Inside the loop of a robot's track, a cover keeps rubble out of the space between two shelves where the drive chain runs. The shelves' upright lips are 290 mm long and reach from 30 to 60 mm above and below the middle. They hold four M4 nuts, 134 mm to each side of the middle and 37 mm above and below it. Turning hubs of 54 mm diameter stand 228.6 mm either side of the middle, and a swinging flipper passes 9 mm outside the lips. Apart from knocks from loose stones it carries no load. Mass matters, and six are made a year.

Only stones touch this cover, so it can be a thin flat sheet: 1.5 mm of 5052-H32, about 130 g, cut by laser with no bends. The shelves' lips give it the stiffness that folded edges would otherwise have to provide.

At 88 mm high it overlaps each lip by 14 mm and leaves 7 mm from the screw holes' centres to the edge. At 380 mm long it runs 45 mm past the shelves at each end, to cover the space as far as possible, and stops 11.6 mm short of the turning hubs.

Four 4.5 mm holes take M4 screws. Sheet and screw heads together stay well inside the 9 mm that the flipper leaves. The corners have a 3 mm radius. The sheet is too long to tumble, so both edges of the rim are chamfered 0.4 mm.

The model, in OpenSCAD:

```openscad
// Side panel.

$fn = 96;

CLEAR_4 = 4.5;
EDGE_BREAK = 0.4;  // round the plates that are too long or too thin to tumble
SHEET_T = 1.5;
PANEL_SCREW = [134, 37];
PANEL = [380, 88];
CORNER_R = 3;
eps = 0.01;

module rounded_plate(size, r, t, edge) {
    hull()
        for (x = [-1, 1], y = [-1, 1])
            translate([x * (size[0] / 2 - r), y * (size[1] / 2 - r), 0]) {
                cylinder(r1 = r - edge, r2 = r, h = edge);
                translate([0, 0, t - edge])
                    cylinder(r1 = r, r2 = r - edge, h = edge);
            }
}

module side_panel() {
    difference() {
        rounded_plate(PANEL, CORNER_R, SHEET_T, EDGE_BREAK);
        for (x = [-1, 1], y = [-1, 1])
            translate([x * PANEL_SCREW[0], y * PANEL_SCREW[1], -eps])
                cylinder(d = CLEAR_4, h = SHEET_T + 2 * eps);
    }
}

side_panel();
```
